A motor's power connector needs a sealed base on the flat side of the aluminium housing, with space for its four 1.3 mm leads to be soldered outside and then folded away. Measure from the base's centre on that flat, x along the shaft. The housing offers M3 threads at (3.2, 8.8) and (-3.2, -8.8), an earth screw with a solder tag at (-3.2, 8.8), and a 7 mm lead hole at (-8, 0). The connector has a 30.2 mm square flange with M3 holes 23 mm apart; behind the flange it is 19 mm across and reaches 9 mm down. Its flange may stand at most 35 mm above the flat. Both joints get 2 mm rubber sheet that should be squeezed to 1.5 mm, for IP54. The base must be earthed through the housing; 12,000 are needed yearly.

I make this a die-cast A380 box, open at the top, because bosses, floor windows and gasket stops then cost no machining; only the four connector threads are tapped.

It is 31.6 mm square at the bottom and 19.7 mm high between gaskets. The connector flange ends up 22.7 mm above the flat, well inside the limit, and the leads can lie coiled below and around the solder cups. The room is 26 mm square at the top, with a wall of about 2.5 mm, and narrows by 2.2° a side for the core.

The two fixing screws go through the floor inside the gasket, so they need no seals. A 25.4 mm foot stands 1.5 mm proud and seats on the housing, which sets the squeeze and makes the earth contact, so foot and floor stay unpainted. Collars of the same height do this job under the connector. A slot in the floor lets the earth tag lie on the housing itself and keeps it from turning. Slot and tag point to -80°, which leaves 0.9 mm of metal at the floor's top between the slot and the screw hole at (3.2, 8.8), and about 1 mm to the lead window. At -65° only 0.46 mm would be left at that screw hole, too thin to fill surely in A380.

CAD program (CadQuery, mm):

```python
"""Power box. X runs along the shaft and Z away from the housing; z = 0 is the underside round the foot, 1.5 above the housing's flat."""

import math
import cadquery as cq

PITCH = {2: 0.4, 3: 0.5, 4: 0.7}  # ISO metric coarse
DRILL_POINT = 140
ROOM_R = 1.4
LEAD_Z = -90
POWER_Z = -82
POWER_BOX, POWER_BOX_H, POWER_BOX_R, POWER_BOX_DRAFT = 31.6, 19.7, 1.5, 0.9
POWER_ROOM, POWER_BOSS_D, POWER_ROOM_DRAFT = 26, 8, 2.2  # at the top
POWER_FLOOR, POWER_FOOT, FLOOR_HOLE, FLOOR_WINDOW = 2.8, 25.4, 3.4, 7.4  # the foot stands on the housing, inside the gasket
FLOOR_X, FLOOR_Y = 3.2, 8.8  # box screws and earth screw
EARTH_WINDOW, EARTH_WINDOW_L = 6, 2.2  # the earth tag lies in it, on the housing's bare metal, and the window keeps it from turning
GASKET_GAP = 1.5
GASKET_R = 2
COLLAR_OD = 4.6
SHELL_14S = dict(flange=30.2, holes=23, thread=22.2, pitch=25.4 / 20, turns=6, neck=4, length=14.3, bore=17.3, rear=19)
TAG_TURN = -80  # of the earth tag and its window: leaves 0.9 of floor to the screw hole and 1 to the lead window


def polar(radius, angle):
    return radius * math.cos(math.radians(angle)), radius * math.sin(math.radians(angle))


def corners(x, y):
    return [(x, y), (-x, y), (-x, -y), (x, -y)]


def lean(depth, angle):
    return depth * math.tan(math.radians(angle))


POWER_HOLES = corners(SHELL_14S["holes"] / 2, SHELL_14S["holes"] / 2)
BOX_SCREWS, EARTH_SCREW = [(FLOOR_X, FLOOR_Y), (-FLOOR_X, -FLOOR_Y)], (-FLOOR_X, FLOOR_Y)
M3_DEPTH = 8.4


def drill_point(d):
    return lean(d / 2, 90 - DRILL_POINT / 2)


def tap_drill(size, depth):
    """Diameter and full depth of the hole under a blind thread, and the length of the drill's point."""
    core = size - PITCH[size]
    return core, depth + 2 * PITCH[size], drill_point(core)


def tapped_hole(size, depth):
    """A blind tapped hole that goes down from z = 0."""
    core, drilled, point = tap_drill(size, depth)
    return (
        cq.Workplane("XZ")
        .polyline([(0, 0), (size / 2, 0), (size / 2, -depth), (core / 2, -depth), (core / 2, -drilled), (0, -drilled - point)])
        .close()
        .revolve(360, (0, 0, 0), (0, 1, 0))
    )


def rounded_square(size, radius):
    return cq.Sketch().rect(size, size).vertices().fillet(radius).reset()


def cross_room(size, holes, boss):
    """A square room with a screw boss in each corner."""
    inside = size / 2 - ROOM_R - 0.1
    return (
        cq.Sketch()
        .rect(size, size)
        .push([(x + math.copysign(boss / 2, x), y + math.copysign(boss / 2, y)) for x, y in holes])
        .rect(2 * boss, 2 * boss, mode="s")
        .reset()
        .vertices(">X or <X or >Y or <Y")
        .fillet(ROOM_R)
        .reset()
        .vertices(cq.selectors.BoxSelector((-inside, -inside, -1), (inside, inside, 1)))
        .fillet(boss / 2)
        .reset()
    )


def cored(sketch, depth, angle):
    """The room that a core of that outline leaves, narrowing along +Z."""
    return cq.Workplane("XY").placeSketch(sketch).extrude(depth, taper=angle)


def floor_holes():
    """Cored through the power box's floor, for its screws, the earth tag and the leads."""
    dx, dy = polar(EARTH_WINDOW_L / 2, TAG_TURN)
    return (
        cq.Workplane("XY", origin=(0, 0, -GASKET_GAP))
        .pushPoints(BOX_SCREWS)
        .circle(FLOOR_HOLE / 2)
        .pushPoints([(EARTH_SCREW[0] + dx, EARTH_SCREW[1] + dy)])
        .slot2D(EARTH_WINDOW_L + EARTH_WINDOW, EARTH_WINDOW, TAG_TURN)
        .pushPoints([(LEAD_Z - POWER_Z, 0)])
        .circle(FLOOR_WINDOW / 2)
        .extrude(GASKET_GAP + POWER_FLOOR, taper=-2 * POWER_ROOM_DRAFT)
    )


def power_box_casting():
    body = (
        cq.Workplane("XY")
        .placeSketch(rounded_square(POWER_BOX, POWER_BOX_R))
        .extrude(POWER_BOX_H, taper=POWER_BOX_DRAFT)
    )
    foot = cq.Workplane("XY").placeSketch(rounded_square(POWER_FOOT, GASKET_R)).extrude(-GASKET_GAP)
    room = (
        cored(cross_room(POWER_ROOM, POWER_HOLES, POWER_BOSS_D), POWER_BOX_H - POWER_FLOOR, POWER_ROOM_DRAFT)
        .rotate((0, 0, 0), (1, 0, 0), 180)
        .translate((0, 0, POWER_BOX_H))
    )
    # collars, on which the receptacle seats
    collars = (
        cq.Workplane("XY", origin=(0, 0, POWER_BOX_H))
        .pushPoints(POWER_HOLES)
        .circle(COLLAR_OD / 2)
        .extrude(GASKET_GAP)
    )
    return body.union(foot).cut(room).cut(floor_holes()).union(collars)


box = power_box_casting()
for x, y in POWER_HOLES:
    box = box.cut(tapped_hole(3, M3_DEPTH + GASKET_GAP).translate((x, y, POWER_BOX_H + GASKET_GAP)))

result = box
```
